A robot backs onto its charging dock and touches it with two metal strips on its plastic rear cover. This part carries the strips. Datum: the point midway between them on the cover's outer face.

- Strips: 80 x 12 x 2 mm, level, centred 15 mm above and below the datum, each with M4 studs at x ±28 that pass through to nuts inside.
- 29.2 V, 6 A; 300 a year. The dock's sprung contacts must not catch on anything between the strips.
- The cover is 3 mm thick and bowed to 1,300 mm radius. Its flat-sided zone runs from 44 mm below to 70 mm above the datum.
- A dock camera looks out at (0, 45), barrel 19.4 mm. Its board's front is at 13 mm depth inside, with holes at (-13, 58) and (13, 32).
- A cable clip sits inside at (31, 40), depth 13 mm.

The strips need a flat seat on a bowed cover, and the camera needs posts on the other side of it. One part of sintered PA12 does both: it insulates, and at this size printing needs no mould.

The plate is 96 x 94 mm. Its front is flat and its back follows the cover, so it is 4 mm thick in the middle and nearly 5 mm at the sides. The strips' edges lie 18 mm apart. Between them runs a rib 6 mm wide and 1 mm high. It stays 1 mm below the strips' faces, where a dock contact can't catch on it.

Three 6 mm bosses reach 13 mm inward through the cover and take the camera's screws and the clip's in 2.3 mm pilot holes. Four 4.5 mm holes pass the studs, and a 20 mm hole the camera's barrel. The outer edge is rounded by 1.5 mm.

CAD program (build123d, mm):

```python
"""Contact insulator. A rib runs between the strips and touches neither. Bosses reach through the cover for the dock camera and the leads' clip."""

import math
from build123d import *

UP = (Align.CENTER, Align.CENTER, Align.MIN)
DOWN = (Align.CENTER, Align.CENTER, Align.MAX)
CLEAR = {3: 3.4, 4: 4.5, 5: 5.5, 6: 6.6, 8: 9, 12: 13}  # ISO 273 clearance holes
BOSS_D, PILOT_D, PILOT_DEEP = 6, 2.3, 9.5  # bosses for 2.9 tapping screws
END_BOW = 1300
SKIRT_Z, SKIRT_DRAFT, SHELL_T = 56, 3, 3
LENS_HOLE = 20
MODULE_BACK = 13
MODULE_SCREWS, DOCK_CAMERA_UP = [(-13, 13), (13, -13)], 45
CONTACT_Z = 100
CONTACT_PITCH = 30
CONTACT_L = 80
CONTACT_T = 2
INSULATOR_W = 96
INSULATOR_LOW = 28
INSULATOR_HIGH = 66
INSULATOR_T = 4
STUD_X = 28
SHELL_CLIP = (31, 40)


def pair(x, y):
    return [(x, -y), (x, y)]


def four(x, y):
    return pair(-x, y) + pair(x, y)


def shifted(points, x, y=0):
    return [(x + a, y + b) for a, b in points]


def tan(degrees):
    return math.tan(math.radians(degrees))


STUDS = four(STUD_X, CONTACT_PITCH / 2)


def skirt_in(z):
    """How far the cover's wall, which leans in by 3 degrees, has drawn in at a height above the floor."""
    return (z - SKIRT_Z) * tan(SKIRT_DRAFT)


DOCK_CAMERA_SCREWS = shifted(MODULE_SCREWS, 0, DOCK_CAMERA_UP)
INSULATOR_BOSSES = [*DOCK_CAMERA_SCREWS, SHELL_CLIP]


def circles(*groups):
    """Round holes, given as (diameter, places)."""
    with BuildSketch() as holes:
        for diameter, places in groups:
            with Locations(places):
                Circle(diameter / 2)
    return holes.sketch


def pierce(part, *groups, plane=Plane.XY, reach=2000):
    """The part with holes along the plane's normal, to both sides."""
    with BuildPart() as pierced:
        add(part)
        extrude(plane * circles(*groups), amount=reach, both=True, mode=Mode.SUBTRACT)
    return pierced.part


def wall_curve(z, depth=0):
    """What lies behind the cover's bowed outer face, or behind a face at a depth in it."""
    radius = END_BOW - skirt_in(z)
    with BuildPart() as behind:
        with BuildSketch(Plane.XZ):
            with Locations((0, -radius)):
                Circle(radius - depth)
        extrude(amount=100, both=True)
    return behind.part


with BuildPart() as insulator:
    with BuildSketch(Plane.XY.offset(INSULATOR_T)):
        with Locations((0, -INSULATOR_LOW)):
            RectangleRounded(INSULATOR_W, INSULATOR_LOW + INSULATOR_HIGH, 8, align=(Align.CENTER, Align.MIN))
    extrude(amount=-INSULATOR_T - SHELL_T)
    fillet(insulator.edges().group_by(Axis.Z)[-1], 1.5)
    with BuildSketch(Plane.XY.offset(INSULATOR_T)):
        SlotOverall(CONTACT_L, 6)
    extrude(amount=CONTACT_T / 2)
    add(wall_curve(CONTACT_Z), mode=Mode.SUBTRACT)
    with Locations(INSULATOR_BOSSES):
        Cylinder(BOSS_D / 2, MODULE_BACK, align=DOWN)
    with Locations([(x, y, -MODULE_BACK) for x, y in INSULATOR_BOSSES]):
        Cylinder(PILOT_D / 2, PILOT_DEEP, align=UP, mode=Mode.SUBTRACT)

result = pierce(insulator.part, (CLEAR[4], STUDS), (LENS_HOLE, [(0, DOCK_CAMERA_UP)]))
```
